The thumb of a prosthetic hand swings on a micro servo that sits inside its base. We need the base's outer half. Datum: the swing axis, x = y = 0; z as in the hand.

The inner half ends at x = −2.6 and has 1.6 mm holes along x at (y, z) = (−32.3, 85.6) and (9.2, 101.5). The servo is 11.8 wide, centred on x = 0, from y = −16.4 to 5.9, with its floor at z = 78.7 and its deck at 101. Its tabs, 32 long and 2.5 thick with corners of radius 3, start at z = 94.7. Its gear housing rises above the deck to z = 105, from y = −8.8 to 5.8.

The thumb's end turns on a 3 mm pin at y = −27.5, z = 94, between cheeks at x = ±8.25. At stall the pinch puts 24 N on that pin and 34 N on a stop 9 mm from it, at 122° from z toward −y, shared by both halves. Folded back by 30°, the end meets the base again at −35°.

The palm's wall stands 13.7 mm from the axis, ledges at z = 75.2 and 106. Five a year.

Two halves let the servo be laid in from the side and shut in without screws through its tabs, 0.15 clear on each side. This half is a resin print with the pocket facing up.

It runs from x = −2.6 to −8, inside the cheeks by 0.25. The servo's pocket leaves a wall of just under 2 mm. A recess for the tabs, 0.15 clear above and below, fixes the servo in height. A square rear corner would leave only 0.03 mm of wall to the rounded rear, which won't print, so the recess's corners are rounded by 3, like the tabs', which leaves 1.0.

The nose round the hinge pin has a radius of 7.5, and its hole is 5.4 mm long. With half of 24 N on it, that is under 1 MPa. The chin below the nose continues the stop's face across the seam, so both halves carry the 34 N.

The rear is rounded to a 12.5 mm radius about the swing axis, which clears the palm's wall by 1.2. The top stops 0.4 below the upper ledge.

Two screws have their heads sunk 2 mm, on 3.4 mm of material. The rear one's counterbore breaks out through the rounded rear, and its head stands out there by 0.6, which still leaves at least 0.6 to the palm's wall. A window and a curved lower edge leave parts of the servo's case bare.

CAD program (FreeCAD, mm):

```python
"""Thumb base cover."""

import math
import FreeCAD as App
import Part
from FreeCAD import Vector

SHAFT_FREE = 3.1
SMALL_CLEAR, SMALL_HEAD = 2.3, 4.3
MICRO_LENGTH, MICRO_WIDTH, MICRO_DECK, MICRO_NOSE = 22.3, 11.8, 22.3, 5.9
MICRO_TABS, MICRO_TAB_Z, MICRO_TAB = 32, 16, 2.5
SERVO_PLAY = 0.3
TAB_CORNER = 3
THUMB_SERVO_Z = 78.7
THUMB_HINGE = (-27.5, 94)
BASE_HALF, BASE_SEAM, BASE_REAR, BASE_Z, BASE_NOSE = 8, -2.6, 12.6, (77.2, 105.6), 7.5
BASE_SHOULDER = -35
BASE_CHIN = 122
CHIN_R = 11.5
BASE_SCREWS, BASE_SCREW_SEAT = [(-32.3, 85.6), (9.2, 101.5)], -6
BASE_WINDOW = [(-2, 96), (-5.5, 100), (-10, 97.5), (-15, 99), (-15, 102.6), (-2, 102.6)]
BASE_SKIRT = [(7.5, 92), (0, 87.5), (-11.5, 83.5), (-27, 81), (-36, 81.5)]       # the cover's lower edge, under which the servo shows
FAR = 200
ALL = (-FAR, FAR)


def turn(r, angle, about=(0, 0)):
    """The point (y, z) that lies r from about, turned from z toward -y."""
    return about[0] - r * math.sin(math.radians(angle)), about[1] + r * math.cos(math.radians(angle))


def about(middle, size):
    return middle - size / 2, middle + size / 2


def block(x, y, z):
    """A box between two values of x, of y and of z."""
    return Part.makeBox(x[1] - x[0], y[1] - y[0], z[1] - z[0], Vector(x[0], y[0], z[0]))


def point(axis, at, along):
    """The point at that value on the axis "x", "y" or "z"; at gives its other two coordinates."""
    k = "xyz".index(axis)
    return Vector(*at[:k], along, *at[k:])


def rod(axis, at, d, span):
    """A cylinder along the axis, between two values."""
    return Part.makeCylinder(d / 2, span[1] - span[0], point(axis, at, span[0]), point(axis, (0, 0), 1))


def lead_in(axis, at, d, mouth, inward, size=0.3):
    """A chamfer on the mouth of a hole."""
    return Part.makeCone(d / 2 + size, d / 2 - size, 2 * size, point(axis, at, mouth), point(axis, (0, 0), inward))


def pin_hole(at, d, span, axis="x"):
    """A hole for a pin, with a lead-in at both ends."""
    return [rod(axis, at, d, span), lead_in(axis, at, d, span[0], 1), lead_in(axis, at, d, span[1], -1)]


def polygon(corners, x=0):
    """A line through points (y, z), at that value of x."""
    return Part.makePolygon([point("x", corner, x) for corner in corners])


def thumb_base_shell():
    """Base and cover as one: a cage round the servo, with a nose for the hinge and a chin on which the end piece stops."""
    bottom, top = BASE_Z
    shoulder = turn((top - THUMB_HINGE[1]) / math.cos(math.radians(BASE_SHOULDER)), BASE_SHOULDER, THUMB_HINGE)
    chin = turn(CHIN_R, BASE_CHIN, THUMB_HINGE)
    tail, z = MICRO_NOSE - MICRO_LENGTH, THUMB_SERVO_Z

    # the nose is an arc round the hinge, from the chin's side to the shoulder's
    nose = [turn(BASE_NOSE, angle, THUMB_HINGE) for angle in (BASE_CHIN, (BASE_CHIN + BASE_SHOULDER) / 2, BASE_SHOULDER)]
    outline = polygon([nose[2], shoulder, (BASE_REAR, top), (BASE_REAR, 92), (4, bottom), (tail - 5, bottom),
                       (chin[0] + 1.5, 82), chin, nose[0]], -BASE_HALF)
    arc = Part.Arc(*[point("x", p, -BASE_HALF) for p in nose]).toShape()
    profile = Part.Face(Part.Wire(outline.Edges + [arc]))
    shell = profile.extrude(Vector(2 * BASE_HALF, 0, 0))
    corners = [e for e in shell.Edges if abs(e.CenterOfMass.x) < 0.01
               and (e.CenterOfMass.z < 85 or abs(e.CenterOfMass.z - 92) < 0.001)]
    shell = shell.makeFillet(4, corners)
    shell = shell.makeChamfer(1.2, [e for e in shell.Edges if abs(abs(e.CenterOfMass.x) - BASE_HALF) < 0.001])
    rear = rod("z", (0, 0), 2 * BASE_REAR - 0.2, ALL)
    shell = shell.common(rear.fuse(block(ALL, (-FAR, 0), ALL)))

    # pocket of the servo
    wide = about(0, MICRO_WIDTH + SERVO_PLAY)
    shell = shell.cut(block(wide, (tail - 0.15, MICRO_NOSE + 0.15), (z, z + MICRO_DECK + 0.2)))
    # recess of its tabs, rounded like them to leave a wall at the rear
    recess = block(wide, about(tail + MICRO_LENGTH / 2, MICRO_TABS + SERVO_PLAY),
                   (z + MICRO_TAB_Z - 0.15, z + MICRO_TAB_Z + MICRO_TAB + 0.15))
    upright = [e for e in recess.Edges if e.BoundBox.XLength < 0.01 and e.BoundBox.YLength < 0.01]
    shell = shell.cut(recess.makeFillet(TAB_CORNER, upright))
    shell = shell.cut(block(wide, (-MICRO_NOSE - 3.2, MICRO_NOSE + 0.15), (z + MICRO_DECK, FAR)))
    for span in ((-BASE_HALF, BASE_SEAM), (BASE_SEAM, BASE_HALF)):
        for tool in pin_hole(THUMB_HINGE, SHAFT_FREE, span):
            shell = shell.cut(tool)
    return shell.removeSplitter()


cover = thumb_base_shell().common(block((-FAR, BASE_SEAM), ALL, ALL))

window = Part.Face(polygon(BASE_WINDOW + BASE_WINDOW[:1]))
skirt = Part.BSplineCurve()
skirt.interpolate([point("x", p, 0) for p in BASE_SKIRT])
below = polygon([BASE_SKIRT[-1], (BASE_SKIRT[-1][0], 0), (FAR, 0), (FAR, BASE_SKIRT[0][1]), BASE_SKIRT[0]])
under = Part.Face(Part.Wire([skirt.toShape()] + below.Edges))
for face in (window, under):
    cover = cover.cut(face.extrude(Vector(-2 * BASE_HALF, 0, 0)))

for at in BASE_SCREWS:
    cover = cover.cut(rod("x", at, SMALL_CLEAR, ALL))
    cover = cover.cut(rod("x", at, SMALL_HEAD, (-FAR, BASE_SCREW_SEAT)))

result = cover.removeSplitter()
Part.show(result)
```
